A sensor reads the angle of an exoskeleton's joint from a magnet on the end of a hollow steel shaft, and this part carries the magnet there. From a ledge inside the shaft, where a 15 mm bore opens to 16 mm, the shaft's end is 8 mm away and the sensor's board 9.5 mm; the magnet is a disc 6 mm across and 3 mm thick, and its face must be 2.5 mm from the board, on the axis, with its field disturbed as little as possible by the steel. There is no load beyond the swing of the joint, in dry rooms, and the yearly need is 400.

Steel close to the magnet would draw its field aside, so the holder has to be a non-magnetic spacer. Aluminium 6061 does that and turns quickly from bar, with seat and outside cut in one chucking so that the magnet runs true.

The body is 15.96 mm across, which leaves 0.04 mm in the 16 mm bore for adhesive. It is 7 mm tall, so its top lies 2.5 mm from the board and 1 mm below the shaft's end, where nothing can knock it.

The magnet's pocket is 6.1 mm wide and 3 mm deep, so the magnet is glued in flush. About 5 mm of aluminium remains all round it and 4 mm beneath. A 0.2 mm chamfer at the foot leads the holder into the shaft, and leaves a flat ring 0.28 mm wide on the ledge. A chamfer of 0.5 mm would be too large: the flat of the foot would be only 14.96 mm across and drop into the 15 mm bore, so the holder would bear on the ledge's edge with its slope. It would sink 0.02 mm there, and further by whatever is taken off that edge in deburring.

CAD program (FreeCAD, mm):

```python
"""Magnet holder."""

import FreeCAD as App
import Part
from FreeCAD import Vector

BONDED = 0.04
MAGNET = (6, 3)
MAGNET_HOLDER = (16, 7)

r, height, seat = (MAGNET_HOLDER[0] - BONDED) / 2, MAGNET_HOLDER[1], MAGNET[0] / 2 + 0.05
holder = Part.makeCylinder(r, height)
# the chamfer is small, so that the foot stands flat on the ledge round the shaft's 15 mm bore
holder = holder.makeChamfer(0.2, [e for e in holder.Edges if e.CenterOfMass.z < 0.01])
holder = holder.cut(Part.makeCylinder(seat, MAGNET[1] + 1, Vector(0, 0, height - MAGNET[1])))

result = holder
Part.show(result)
```
